- Outer skin of a centrifuge's hinged lid.
- Datum: x from the machine's centre, y from mid-depth (rear positive), z from the bench.
- Must lie flush with the housing's side profile: from y −216, z 412, rising at 47°, a 90 mm radius through 38°, 3 mm straight, a 1,300 mm radius through 20.2°, then straight to y 310.
- Fixed housing parts stand at x −155 and 333.
- In front, the fixed front panel bends back at y −217, z 410 (the brow) and runs level under the skin's front edge to y −193.
- Closed below by a steel plate: x −152 to 330, y −201 to 308, z 417 to 421.
- Hinge axis at y 306, z 412.5; opens 88°. The rear panel's top edge is at z 408, its face at y 310.
- A sight glass 24 mm across passes at (89, 35).
- Two upright grip bosses, 9.6 mm across, pass at x −6 and 280, y −193. The plate takes their load.
- At most 5 kg. Wiped with ethanol. 600 a year.

The profile curves in one direction only, so the skin can be laser-cut flat and rolled, with no press tool of its own. Only the rear corner, with its inside radius of 2 mm, is too tight to roll; it is folded on a press brake with standard tools. I use DC01 steel, welded to the plate and powder coated. At 2 mm it weighs about 4.1 kg; 3 mm would pass the 5 kg limit.

It is 482 mm wide, which leaves 3 mm to the housing on each side. At the rear it turns down in a short wall that ends at z 417, level with the plate's underside. The wall's lower corner swings round the hinge at a radius of 6 mm and, at 88°, stops about 0.7 mm above the rear panel.

The sight glass has a 25 mm hole. The grip's holes are cut square to the sheet, but the bosses stand upright where the skin slopes by about 29°. Seen along the hole, a 9.6 mm boss then needs 12 mm, so the holes are 14 mm.

The model, in OpenSCAD:

```openscad
// Lid skin.

$fn = 96;

FRONT = -310;
REAR = 310;
PANEL = 2;
CREASE_Z = 310;
BROW_Z = 410;
LEAN = 43;
BROW_Y = FRONT + (BROW_Z - CREASE_Z) * tan(LEAN);
NOSE_R = 90;
NOSE_ANGLE = 38;
ROOF_R = 1300;
ROOF_ANGLE = 20.2;
LID_X = [-152, 330];
FASCIA_X = 137;
CX = 89;
CY = 35;
LID_Z = 417;
GRIP_SCREWS = [for (u = [-143, 143]) [FASCIA_X + u, -193]];
GLASS_D = 24;

CORNER_R = 2 * PANEL;
BROW_GAP = 1.5;  // along the nose, clear of the brow

function polar(radius, angle) = radius * [cos(angle), sin(angle)];

function arc(centre, radius, from, to) =
    [for (i = [0 : $fn]) centre + polar(radius, from + (to - from) * i / $fn)];

// Directions from the arcs' centres to their ends, seen from the side
nose_start = 180 - LEAN;
nose_end = nose_start - NOSE_ANGLE;
roof_end = nose_end - ROOF_ANGLE;

// Centres of the arcs, as [y, z]
nose_centre = [BROW_Y + 1, BROW_Z + 2] - polar(NOSE_R, nose_start);
roof_centre = nose_centre + polar(NOSE_R - ROOF_R, nose_end) + polar(3, nose_end - 90);
corner_y = REAR - CORNER_R;
corner_centre = [
    corner_y,
    roof_centre[1] + (ROOF_R - CORNER_R - (corner_y - roof_centre[0]) * cos(roof_end)) / sin(roof_end)
];

// The top of the housing seen from the side, from the brow to the foot of the rear wall
function roof_line(inset = 0) = concat(
    arc(nose_centre, NOSE_R - inset, nose_start - BROW_GAP / NOSE_R * 180 / PI, nose_end),
    arc(roof_centre, ROOF_R - inset, nose_end, roof_end),
    arc(corner_centre, CORNER_R - inset, roof_end, 0),
    [[REAR - inset, LID_Z]]
);

// Height of the roof over a point of the nose
function roof_z(y) = nose_centre[1] + sqrt(pow(NOSE_R, 2) - pow(y - nose_centre[0], 2));

// The section of the top skin, which starts clear of the brow
module roof_section() {
    inner = roof_line(PANEL);
    polygon(concat(roof_line(), [for (i = [len(inner) - 1 : -1 : 0]) inner[i]]));
}

difference() {
    translate([LID_X[0], 0, 0])
        rotate([90, 0, 90])
            linear_extrude(LID_X[1] - LID_X[0])
                roof_section();

    translate([CX, CY, LID_Z])
        cylinder(d = GLASS_D + 1, h = 500 - LID_Z);

    // the grip's bosses pass through
    for (p = GRIP_SCREWS) {
        z = roof_z(p[1]) - 1;
        way = atan2(z - nose_centre[1], p[1] - nose_centre[0]);
        translate([p[0], p[1], z])
            rotate([way - 90, 0, 0])
                cylinder(d = 14, h = 10, center = true);
    }
}
```
